A finger grip is needed for the sliding glass doors of a laboratory balance, three to a balance and 9,000 a year. It sits on the outer face of a 3 mm pane over a 6 mm hole, whose axis is the datum, and an M3 thread comes through from inside and stands 4.5 mm out of the glass. The door moves square to that axis and takes up to 3 N from one finger, from either side, about 9 mm off the glass. When the door is shut, a post stands 14.5 mm ahead of the axis, and the bench space allows 25 mm off the glass. The grip must not turn on its hole, and is wiped with 70% ethanol.

The finger pushes along the door's travel, so the grip is a fin standing across it: 43 mm long, 14 mm high and 6 mm thick at the glass, with a crowned top and 4° of draft. Moulded ABS suits 9,000 a year.

The fin's middle lies 2.5 mm ahead of the hole, and a tapering boss of 5.3 mm radius on its rear face surrounds the axis. There a 3.8 mm hole, 5.5 mm deep, takes a heat-set M3 insert and clears the 4.5 mm of thread. A thread cut in the plastic would wear whenever the door is taken out.

Two pockets, 8 mm deep, core the fin on either side of the boss and leave walls of about 1.7 mm at the glass, which limits sink marks. The flat underside has room for an adhesive film, and this stops the grip from turning. All cores pull straight out of that face, so the mould needs no slides.

The model, in FreeCAD:

```python
"""Handle. A crowned fin with a boss on its rear face; z = 0 lies on the glass."""

import FreeCAD as App
import Part
from FreeCAD import Vector
from math import radians, tan

HANDLE_L = 43
HANDLE_H = 14
HANDLE_FIN_Y = -2.5
INSERT_HOLE = 3.8  # for a knurled heat-set M3 insert, 4 across


def rect(x0, x1, y0, y1, z):
    return Part.makePolygon([Vector(x0, y0, z), Vector(x1, y0, z), Vector(x1, y1, z), Vector(x0, y1, z), Vector(x0, y0, z)])


def prism(x0, x1, y0, y1, height, draft):
    """A rectangle drawn at z = 0 and carried up to height, narrowing by the draft."""
    inset = height * tan(radians(draft))
    return Part.makeLoft([rect(x0, x1, y0, y1, 0), rect(x0 + inset, x1 - inset, y0 + inset, y1 - inset, height)], True, True)


def handle_cores():
    return [prism(x, x + 12, HANDLE_FIN_Y - 1.3, HANDLE_FIN_Y + 1.3, 8, 3) for x in (-18.5, 6.5)] + [Part.makeCylinder(INSERT_HOLE / 2, 5.5)]


half, fin_y = HANDLE_L / 2, HANDLE_FIN_Y

# The crowned profile, 16 thick, with its two top corners rounded
left, right = Vector(1.5 - half, -8, HANDLE_H - 2), Vector(half - 1.5, -8, HANDLE_H - 2)
sides = Part.makePolygon([left, Vector(-half, -8, 0), Vector(half, -8, 0), right])
crown = Part.Arc(right, Vector(0, -8, HANDLE_H), left).toShape()
profile = Part.Face(Part.Wire(sides.Edges + [crown]))
handle = profile.extrude(Vector(0, 16, 0))
corners = [e for e in handle.Edges if abs(e.CenterOfMass.z - (HANDLE_H - 2)) < 0.01]
handle = handle.makeFillet(2.5, corners)

# The drafted fin, rounded along its front and rear outlines
handle = handle.common(prism(-30, 30, fin_y - 3, fin_y + 3, HANDLE_H + 1, 4))
outlines = [e for e in handle.Edges if e.CenterOfMass.z > 1 and e.BoundBox.XLength > 0.1]
handle = handle.makeFillet(0.8, outlines)

# The boss
circles = [Part.Wire(Part.makeCircle(r, Vector(0, y, z))) for y, r, z in ((0, 5.3, 0), (-1.3, 2.5, HANDLE_H - 4.5))]
handle = handle.fuse(Part.makeLoft(circles, True)).removeSplitter()

for core in handle_cores():
    handle = handle.cut(core)

result = handle
Part.show(result)
```
